Some pipes in a coolant cabinet must come apart for service, with flexible two-bolt couplings for DN100 pipe grooved to AWWA C606. That standard fixes the outside at 114.3 mm and asks for a cut groove of 110.08 mm diameter and 9.53 mm width, starting 15.88 mm from the pipe's end. The coupling's gasket seals on the outside, over the first 12.5 mm. This part is the short end that gets welded to 316 stainless stubs of 114.3 x 3 mm. At 8 bar the coupling's keys pull on the groove with 8.2 kN. We use 2,800 a year.

The groove is 2.11 deep. Cut into the stub's own 3 mm wall, it would leave 0.89 mm just where the keys pull. So the grooved length is a separate ring with a thicker wall, and the rest of the pipework can stay thin.

I cut it from 316 pipe with a 102.3 bore. The 6 mm wall leaves 3.89 under the groove, where 8,200 N over 1,298 mm² is 6.3 MPa. The groove's shoulder has 744 mm² and bears 11 MPa.

A lathe cuts the groove and parts the ring off. The parted face is the pipe's end, so doing both in one chucking keeps the groove square to it and 15.88 away. The gasket seals on the pipe's own outside, which neither cut touches. The length is 32: the groove ends at 25.4, which leaves 6.6 to the weld. The price is a step of 3 mm inside, where the thick ring meets the thin stub.

The part in FreeCAD (millimetres):

```python
"""Grooved end DN100."""

import FreeCAD as App
import Part
from FreeCAD import Vector

OD, BORE, END = 114.3, 102.3, 32
GROOVE_D, GROOVE_SEAT, GROOVE_W = 110.08, 15.88, 9.53

# AWWA C606 cut groove, behind the pipe end
seat = Vector(0, 0, GROOVE_SEAT)
groove = Part.makeCylinder((OD + 2) / 2, GROOVE_W, seat).cut(
    Part.makeCylinder(GROOVE_D / 2, GROOVE_W, seat)
)

end = (
    Part.makeCylinder(OD / 2, END)
    .cut(Part.makeCylinder(BORE / 2, END))
    .cut(groove)
)

result = end
Part.show(result)
```
